A 24 kg indoor voltage transformer stands on this plate, which bolts flat to an earthed switchgear frame and is the unit's path to earth. Measured from the centre of the cast block above it, with x lengthwise, the frame's M10 or M12 bolts sit at x = -167 and 134, y = ±63 mm; on some frames the first pair is at x = -140 instead, give or take 4 mm. Four M6 x 16 countersunk screws with 11 mm heads enter 15 mm deep threads in the block's underside at x = ±45, y = ±45 mm, an M8 press-in stud that needs an 8 mm hole points up at x = 134, y = 0, and the whole must stay within 375 x 165 mm, for 3,000 units a year.

The plate has to lie flat, conduct and accept two bolt patterns, so I use 4 mm mild steel, turret-punched, then drilled and countersunk in a jig, and zinc plated in yellow. It measures 338 x 148 mm, which leaves 9.5 mm of steel beyond the slots at one end and 14.5 mm at the other.

The four main slots are 13 mm wide, 1 mm over an M12 bolt, and open to the long edges, so bolts may also stand a little wider apart. The inner pair gets closed holes 22 x 13 mm, which let an M12 bolt shift 5 mm either way.

Screw heads must not touch the frame. A 12.6 mm countersink puts them 0.3 mm below the surface and still leaves a 1.2 mm straight land in the 7 mm hole. The screws then reach 12.3 mm into the block, 2.7 mm short of the thread's end.

CAD program (FreeCAD, mm):

```python
"""Base plate."""

import FreeCAD as App
import Part
from FreeCAD import Vector

PLATE_L, PLATE_T, PLATE_X, WIDTH = 338, 4, -19, 148
MOUNT_W, MOUNT_XS, MOUNT_Y = 13, (-167, 134), 63
OBLONG_L, OBLONG_X = 22, -140
EARTH_X = MOUNT_XS[1]
EARTH_HOLE = 8
FIX_X = 45
FIX_Y = 45
FIX_HOLE = 7
FIX_SINK = 12.6
SIDES = (-1, 1)


def slot(start, end, width):
    """Slot through the plate, between two end centres."""
    along = (end - start).normalize() * (width / 2)
    side = Vector(-along.y, along.x, 0)
    outline = [
        Part.LineSegment(start - side, end - side),
        Part.Arc(end - side, end + along, end + side),
        Part.LineSegment(end + side, start + side),
        Part.Arc(start + side, start - along, start - side),
    ]
    wire = Part.Wire([curve.toShape() for curve in outline])
    return Part.Face(wire).extrude(Vector(0, 0, PLATE_T))


plate = Part.makeBox(PLATE_L, WIDTH, PLATE_T, Vector(PLATE_X - PLATE_L / 2, -WIDTH / 2, 0))

cutters = []
for s in SIDES:
    for x in MOUNT_XS:
        cutters.append(slot(Vector(x, s * MOUNT_Y, 0), Vector(x, s * (WIDTH - MOUNT_Y), 0), MOUNT_W))
    reach = (OBLONG_L - MOUNT_W) / 2
    cutters.append(slot(Vector(OBLONG_X - reach, s * MOUNT_Y, 0),
                        Vector(OBLONG_X + reach, s * MOUNT_Y, 0), MOUNT_W))

# countersunk from below
sink_depth = (FIX_SINK - FIX_HOLE) / 2  # 90 degree countersink
for x in (-FIX_X, FIX_X):
    for y in (-FIX_Y, FIX_Y):
        cutters.append(Part.makeCylinder(FIX_HOLE / 2, PLATE_T, Vector(x, y, 0)))
        cutters.append(Part.makeCone(FIX_SINK / 2, FIX_HOLE / 2, sink_depth, Vector(x, y, 0)))

cutters.append(Part.makeCylinder(EARTH_HOLE / 2, PLATE_T, Vector(EARTH_X, 0, 0)))

result = plate.cut(cutters).removeSplitter()
Part.show(result)
```
